We need the left ground member of a folding stand that lies on a mattress; 2,400 a year. Datum: x = 0 at the deck's hinge, positive to the rear, z = 0 at the mattress.

- Hinge bolt M8 at z 31. The deck's side is 6 mm inboard.
- A 12 mm prop bar rests at z 26, at x -462, -425, -388 or -351. It pushes forward and down, 20 to 55 degrees below level, with up to 1,500 N. Folded, it lies on top of the rail, centre at z 38.
- A 6 mm lock pin enters at (-457, 13), (-417, 14.5), (-378, 16), (-339, 18) and, folded, (-480, 24). Its lanyard needs an anchor.
- A cross tube, 40 long and 25 high, butts on the inner face at x -538 to -498, top at z 32.
- A horn on the deck needs a stop at x 17, z 4, just inboard.
- A bed-strap hook pulls near the rear with 270 N.
- A 2 mm rubber sole goes underneath.

The rail has to guide a bar, take a pin and spread its load on a soft bed, so one folded angle does all three. It is laser-cut from 2 mm S355 and bent once. At 1,500 N the bar bears on the notch with 1,500 / (12 x 2) = 63 MPa.

The foot is folded inward, 16 mm wide overall. It stiffens the rail, lies on the mattress and is the stop for the deck's horn, with its top at z 4.

The four notches are 12.4 mm wide and slant at 55 degrees, down and forward. Every prop angle from 20 to 55 degrees therefore presses the bar down into its notch. The top edge is at z 32, where the folded bar lies.

The pin holes are 6.5 mm, which leaves about 4.7 mm of metal to the notch above. The hinge sits in an ear of 12 mm radius. A 10 mm eye at x -40 takes the strap hook, and a 3 mm hole the lanyard. Five slots of 34 x 10 mm save weight.

The model, in CadQuery:

```python
"""Left rail, drawn on its side: x as in the brief, y is the brief's height z above the mattress, and z points outboard from the inner face at z = 0."""

import math
import cadquery as cq

TILT = 22  # degrees of the deck, as it is set
TILT_FOLDED = 2.4
HINGE_Z = 31
PIVOT_HOLE = 8.2  # for M8
RAIL_T, RAIL_H, RAIL_FRONT, RAIL_REAR, RAIL_EAR = 2, 32, -538, 22, 12
RAIL_FOOT, RAIL_BEND_R = 16, 2  # folded inward, to stiffen the rail and to lie on the mattress
RAIL_SOLE_T = 2
NOTCH_W, NOTCH_PITCH, NOTCH_SLANT = 12.4, 37, 55
NOTCH_STEPS = (-1, 0, 1, 2)  # from the notch in use
STRAP_EYE = (-40, 18, 10)  # in each rail, for the rear bed strap, which keeps a push from rearing or slewing the stand
RAIL_SLOT, RAIL_SLOT_X = (34, 10), range(-290, -100, 46)  # to save weight
PROP_PIVOT = (-286, 0)
PROP_L = 195
BAR_D = 12
BAR_Z = 26
LOCK_OFF = 14
LOCK_RAIL_HOLE = 6.5
LANYARD_HOLE = (-400, 12, 3)


def sin(degrees):
    return math.sin(math.radians(degrees))


def cos(degrees):
    return math.cos(math.radians(degrees))


def prop_slope(tilt, z):
    return math.degrees(math.asin((HINGE_Z - PROP_PIVOT[0] * sin(tilt) - z) / PROP_L))


BAR_X = PROP_PIVOT[0] * cos(TILT) - PROP_L * cos(prop_slope(TILT, BAR_Z))
NOTCHES = [BAR_X + step * NOTCH_PITCH for step in NOTCH_STEPS]


def outline(corners):
    """The closed wire through rounded corners (x, y, radius), from a sharp first one."""
    points = [cq.Vector(x, y) for x, y, _ in corners]
    here = points[0]
    path = cq.Workplane("XY").moveTo(here.x, here.y)
    for before, at, after, (_, _, r) in zip(points, points[1:], points[2:] + points[:1], corners[1:]):
        a, b = (at - before).normalized(), (after - at).normalized()
        turn = a.getAngle(b)
        reach = r * math.tan(turn / 2)
        start, end = at - a * reach, at + b * reach
        if (start - here).Length > 1e-6:
            path = path.lineTo(start.x, start.y)
        if r:
            middle = at + (b - a).normalized() * (r / math.cos(turn / 2) - r)
            path = path.threePointArc((middle.x, middle.y), (end.x, end.y))
        here = end
    return path.close()


def rail_corners(bottom):
    """The rail's side down to a height, anticlockwise: the hinge's ear, then the slanted notches from rear to front."""
    corners = [(RAIL_FRONT, bottom, 0), (RAIL_REAR, bottom, 0), (RAIL_REAR, 14, 4), (RAIL_EAR, 24, 8),
               (RAIL_EAR, HINGE_Z + RAIL_EAR, RAIL_EAR), (-RAIL_EAR, HINGE_Z + RAIL_EAR, 12), (-2 * RAIL_EAR, RAIL_H, 12)]
    r, z, c, s = NOTCH_W / 2, BAR_Z + (NOTCH_W - BAR_D) / 2, cos(NOTCH_SLANT), sin(NOTCH_SLANT)
    for x in reversed(NOTCHES):
        mouth = x + (RAIL_H - z) * c / s
        corners += [(mouth + r / s, RAIL_H, 2), (x - r * c + r * s, z - r * s - r * c, r), (x - r * c - r * s, z - r * s + r * c, r), (mouth - r / s, RAIL_H, 0.8)]
    return corners + [(RAIL_FRONT, RAIL_H, 2)]


def tilt_for(x, z):
    """The deck's tilt, with the prop's bar at that point."""
    deck, ground = -PROP_PIVOT[0], math.hypot(x, z - HINGE_Z)
    return math.degrees(math.atan2(z - HINGE_Z, -x) + math.acos((deck ** 2 + ground ** 2 - PROP_L ** 2) / (2 * deck * ground)))


def lock_hole(tilt, z):
    slope = prop_slope(tilt, z)
    return (PROP_PIVOT[0] * cos(tilt) - PROP_L * cos(slope) + LOCK_OFF * sin(slope), z - LOCK_OFF * cos(slope), LOCK_RAIL_HOLE)


# The left rail has a hole for the lock pin under each notch, and one that keeps the stand folded.
locks = [*[lock_hole(tilt_for(x, BAR_Z), BAR_Z) for x in NOTCHES], lock_hole(TILT_FOLDED, RAIL_H + BAR_D / 2)]
rail_holes = [(0, HINGE_Z, PIVOT_HOLE), STRAP_EYE, *locks, LANYARD_HOLE]

outer = RAIL_BEND_R + RAIL_T
bend_top = RAIL_SOLE_T + outer + 1

plate = outline(rail_corners(bend_top))
for x, y, d in rail_holes:
    plate = plate.moveTo(x, y).circle(d / 2)
plate = plate.extrude(RAIL_T)

slots = (
    cq.Workplane("XY")
    .pushPoints([(x, STRAP_EYE[1]) for x in RAIL_SLOT_X])
    .rect(*RAIL_SLOT)
    .extrude(RAIL_T)
    .edges("|Z")
    .fillet(4)
)

foot = (
    cq.Workplane("YZ", origin=(RAIL_FRONT, 0, 0))
    .moveTo(bend_top, 0)
    .lineTo(bend_top, RAIL_T)
    .lineTo(RAIL_SOLE_T + outer, RAIL_T)
    .tangentArcPoint((RAIL_SOLE_T, RAIL_T - outer), relative=False)
    .lineTo(RAIL_SOLE_T, RAIL_T - RAIL_FOOT)
    .lineTo(RAIL_SOLE_T + RAIL_T, RAIL_T - RAIL_FOOT)
    .lineTo(RAIL_SOLE_T + RAIL_T, -RAIL_BEND_R)
    .tangentArcPoint((RAIL_SOLE_T + outer, 0), relative=False)
    .close()
    .extrude(RAIL_REAR - RAIL_FRONT)
)

result = plate.cut(slots).union(foot)
```
